Needed, 200,000 a year: the part that joins and turns a drill chuck's two nut halves. Heights run rearward from the closed jaw tips, angles anticlockwise from behind: the nut is 37 mm across from 37.3 to 43.7 mm, with a 1 mm front chamfer and four 3 mm holes, 0.6 mm deep, at 41.2 mm, every 90° from 45°; a 36.8 mm washer behind needs centring, and a ball cage turns at 45.2 mm. A sleeve (40.3 mm bore) drives with 12 Nm either way, after 40° free, through three 70° slots in its floor (26.2 to 27.2 mm, 35.2 mm across, first from 75° when locked) around a 26 mm journal; between a greased 30.5 mm ratchet and the sleeve's 37 mm cam bore lies a 4 mm wide spring from 31.7 mm, with 3.5 mm wide humps outward at 0° (a pawl holding 3 Nm) and 180°.

Deep-drawn from 1.2 mm sheet, the ring avoids boring out solid bar 200,000 times a year. The rim is ground to 36.92 mm, 0.08 mm tight on the nut: at most 0.08 / 37 × 210,000 = 450 MPa, too much for soft drawing sheet, so the steel is 16MnCr5. It is case-hardened where sleeve and spring rub; the rim is left without a case, so that it can be staked into the holes, at most 12 / (4 × 0.0182) = 165 N each. The rim runs on 1 mm to centre the washer. Three 30° tongues leave 40° free in 70° slots and take 12 / (3 × 0.015) = 270 N each; their feet turn inward to run on the journal. The 34.3 mm bore leaves 1.9 mm around the ratchet for the spring. Its humps pass two windows, and the pawl's 3 / 0.0178 = 170 N goes into a window edge.

The model, in FreeCAD:

```python
"""Drive ring."""

import FreeCAD as App
import Part
from FreeCAD import Vector
from math import atan2, copysign, cos, radians, sin, tan

JAW_PLACES = (90, 210, 330)
NUT_R = 18.5
NUT_Z = 37.3
NUT_TOP_Z = 43.7
INDENT_D, INDENT_DEPTH, INDENT_Z, INDENT_AT = 3, 0.6, 41.2, 45  # two in each half
JOURNAL_R = 13
RING_T, RING_R, RING_Z, RING_STEP_Z, RING_TOP_Z = 1.2, 17.15, 30.2, 36.4, NUT_TOP_Z + 1
RIM_R, RIM_FIT = 19.55, 0.08  # the fit is on the diameter
TONGUE_R, TONGUE_Z, TONGUE_ANGLE = 16.9, 26, 30
PAWL_AT, DETENT_AT = 0, 180
WINDOWS = {PAWL_AT: (-2.4, 2.3), DETENT_AT: (-2.2, 2)}  # edges along y; the second of the pawl's takes its thrust
WINDOW_PLAY = 0.15  # above and below the spring
SPRING_W = 4
SPRING_Z = 31.7
SLEEVE_R = 42.7 / 2
PLAY = 0.1
AXIS = Vector(0, 0, 1)


def polar(radius, angle):
    return radius * cos(radians(angle)), radius * sin(radians(angle))


def sheet_section(corners, radii, thickness):
    """The section of a sheet that lies to the left of a line with rounded corners."""
    corners = [Vector(x, 0, z) for x, z in corners]
    directions = [(b - a).normalize() for a, b in zip(corners, corners[1:])]
    lefts = [Vector(-d.z, 0, d.x) for d in directions]

    # points of the line, each with its normal to the left; three for each bend
    stations = [(corners[0], lefts[0])]
    for i, radius in enumerate(radii):
        before, after = directions[i], directions[i + 1]
        turn = atan2(before.x * after.z - before.z * after.x, before.dot(after))
        bend = copysign(radius, turn)
        start = corners[i + 1] - before * (bend * tan(turn / 2))
        centre = start + lefts[i] * bend
        middle = (lefts[i] + lefts[i + 1]).normalize()
        stations += [(centre - left * bend, left) for left in (lefts[i], middle, lefts[i + 1])]
    stations.append((corners[-1], lefts[-1]))

    edges, ends = [], []
    for offset in (0, thickness):
        points = [point + left * offset for point, left in stations]
        for i in range(0, len(points) - 2, 3):
            edges.append(Part.LineSegment(points[i], points[i + 1]).toShape())
            edges.append(Part.Arc(*points[i + 1:i + 4]).toShape())
        edges.append(Part.LineSegment(points[-2], points[-1]).toShape())
        ends.append((points[0], points[-1]))
    edges += [Part.LineSegment(a, b).toShape() for a, b in zip(*ends)]
    return Part.Face(Part.Wire(Part.sortEdges(edges)[0]))


def sector(radius, angle, middle, z, height):
    """A wedge of the cylinder, angle degrees wide about middle."""
    wedge = Part.makeCylinder(radius, height, Vector(0, 0, z), AXIS, angle)
    return wedge.rotated(Vector(), AXIS, middle - angle / 2)


def indents(indent_r, radius, places):
    """Pins that point outwards, with their inner ends at radius."""
    pin = Part.makeCylinder(indent_r, RING_T, Vector(radius, 0, INDENT_Z), Vector(1, 0, 0))
    return [pin.rotated(Vector(), AXIS, place) for place in places]


RING_LINE = [(JOURNAL_R + PLAY, TONGUE_Z), (TONGUE_R, TONGUE_Z), (RING_R + RING_T, RING_Z - 0.5), (RING_R + RING_T, RING_STEP_Z),
             (RIM_R, RING_STEP_Z + RIM_R - RING_R - RING_T), (RIM_R, RING_TOP_Z)]
RING_BENDS = [2 * RING_T, 2 * RING_T, RING_T, 2 * RING_T]
RIM_BORE_R, RIM_Z = NUT_R - RIM_FIT / 2, NUT_Z + 0.9
indented = True

ring = sheet_section(RING_LINE, RING_BENDS, RING_T).revolve(Vector(), AXIS, 360)
ring = ring.cut(Part.makeCylinder(RIM_BORE_R, RING_TOP_Z, Vector(0, 0, RIM_Z)))

# three tongues are left standing
ring = ring.cut([sector(SLEEVE_R, 120 - TONGUE_ANGLE, place + 60, TONGUE_Z, RING_Z - TONGUE_Z) for place in JAW_PLACES])

for place, (first, second) in WINDOWS.items():
    corner = Vector(polar(RING_R, place)[0] - 2 * RING_T, first, SPRING_Z - WINDOW_PLAY)
    ring = ring.cut(Part.makeBox(4 * RING_T, second - first, SPRING_W + 2 * WINDOW_PLAY, corner))

if indented:  # the rim is staked into four holes of the nut
    places = range(INDENT_AT, 360, 90)
    ring = ring.fuse(indents(INDENT_D / 2, NUT_R - INDENT_DEPTH, places)).removeSplitter()
    ring = ring.cut(indents(INDENT_D / 2 - PLAY, RIM_R - INDENT_DEPTH, places))

result = ring.removeSplitter()
Part.show(result)
```
